During launch, a restraint holds our stowed robot arm by the rear end of its upper-arm housing. This part closes that end and gives the restraint its seat.

- Housing: 83 mm outside, 79 mm bore. Six countersunk holes for M2.5 screws lie 7 mm from its end, evenly spaced, the nearest 30° to each side of the neck that branches off the housing. Keep the middle 65 mm of the bore open, as wiring passes there.
- Restraint: a foot 41 mm square with 5 mm corner radii, which can enter up to 30 mm. Two of its sides run parallel to the neck. It is held by four M4 screws on a 30 mm square at its end, and can be steadied by three M3 screws on each side, 11 mm apart and 10 mm from the mouth.
- Load: 1500 N in any direction, at worst at the mouth.

Volume is six a year. The part stays on the arm in orbit.

Two shapes meet here: a round plug for the housing and a square socket for the foot. I turn the round part from 7075 bar and mill the socket, in one piece, so the launch load crosses no extra joint.

The plug is 78.97 mm across and 11 mm long, a close fit, so side loads go into the bore. Its own bore of 70 mm leaves 4.5 mm of wall for the M2.5 threads. A flange of 85 mm, 3 mm thick, seats on the housing's end.

The socket is 42 mm square inside, 28 mm deep, with 3.5 mm walls for the M3 threads. The floor is 3 mm thick and tapped M4.

At worst, 1500 N acts at the mouth, 38 mm from the screw row. That is 57 Nm, and 57 / (3 × 39.5 mm) puts 480 N on the worst screw, or 142 MPa on its 3.4 mm². The vibration test must confirm it.

CAD program (CadQuery, mm):

```python
"""Root block. A rear cover with a square socket for the launch hold-down.

z = 0 is the housing's end. The housing lies toward +z and its neck toward -x; the socket's mouth is at z = -31.
"""

import cadquery as cq

EDGE = 0.3  # lead-in chamfer
SPIGOT_FIT = 0.03  # play of the plug in the housing's bore, turned to suit
HOUSING_BORE = 79
REAR_SCREW, REAR_SCREW_Z, REAR_SPIGOT, REAR_SPIGOT_BORE = 2.5, 7, 11, 70
SIX = tuple(range(0, 360, 60))
SIX_ACROSS = tuple(a + 30 for a in SIX)
COVER_D = 85
BLOCK_FLOOR, BLOCK_R, BLOCK_WALL = 3, 5, 3.5
BLOCK_HOLE_PITCH, BLOCK_HOLE_Z, BLOCK_FLOOR_PITCH = 11, 10, 30
BLOCK_SIDE, BLOCK_HEIGHT = 49, 28


def square_post(side, radius):
    """A square post with rounded corners, from the flange down to the socket's mouth."""
    return (
        cq.Workplane("XY", origin=(0, 0, -BLOCK_FLOOR))
        .rect(side, side)
        .extrude(-BLOCK_HEIGHT)
        .edges("|Z")
        .fillet(radius)
    )


inside = BLOCK_SIDE - 2 * BLOCK_WALL
flange_r = COVER_D / 2
spigot_r = (HOUSING_BORE - SPIGOT_FIT) / 2
bore_r = REAR_SPIGOT_BORE / 2

# Round flange and spigot
cover = (
    cq.Workplane("XZ")
    .polyline([
        (0, -BLOCK_FLOOR),
        (flange_r - EDGE, -BLOCK_FLOOR),
        (flange_r, -BLOCK_FLOOR + EDGE),
        (flange_r, -EDGE),
        (flange_r - EDGE, 0),
        (spigot_r, 0),
        (spigot_r, REAR_SPIGOT - EDGE),
        (spigot_r - EDGE, REAR_SPIGOT),
        (bore_r + EDGE, REAR_SPIGOT),
        (bore_r, REAR_SPIGOT - EDGE),
        (bore_r, 0),
        (0, 0),
    ])
    .close()
    .revolve(360, (0, 0, 0), (0, 1, 0))
)

# Square socket
socket = square_post(BLOCK_SIDE, BLOCK_R).cut(square_post(inside, BLOCK_R - 0.5))
cover = cover.union(socket)

# Side holes, each row through two opposite walls
hole_z = -BLOCK_FLOOR - BLOCK_HEIGHT + BLOCK_HOLE_Z
for plane in ("YZ", "XZ"):
    side_holes = (
        cq.Workplane(plane, origin=(0, 0, hole_z))
        .rarray(BLOCK_HOLE_PITCH, 1, 3, 1)
        .circle(3 / 2)
        .extrude(BLOCK_SIDE, both=True)
    )
    cover = cover.cut(side_holes)

# Floor holes
floor_holes = (
    cq.Workplane("XY")
    .rect(BLOCK_FLOOR_PITCH, BLOCK_FLOOR_PITCH, forConstruction=True)
    .vertices()
    .circle(4 / 2)
    .extrude(-BLOCK_FLOOR)
)
cover = cover.cut(floor_holes)

# Rear screws, through the spigot's wall
rear_screw = (
    cq.Workplane("YZ", origin=(HOUSING_BORE / 2, 0, REAR_SCREW_Z))
    .circle(REAR_SCREW / 2)
    .extrude(-5)
)
for angle in SIX_ACROSS:
    cover = cover.cut(rear_screw.rotate((0, 0, 0), (0, 0, 1), angle))

result = cover
```
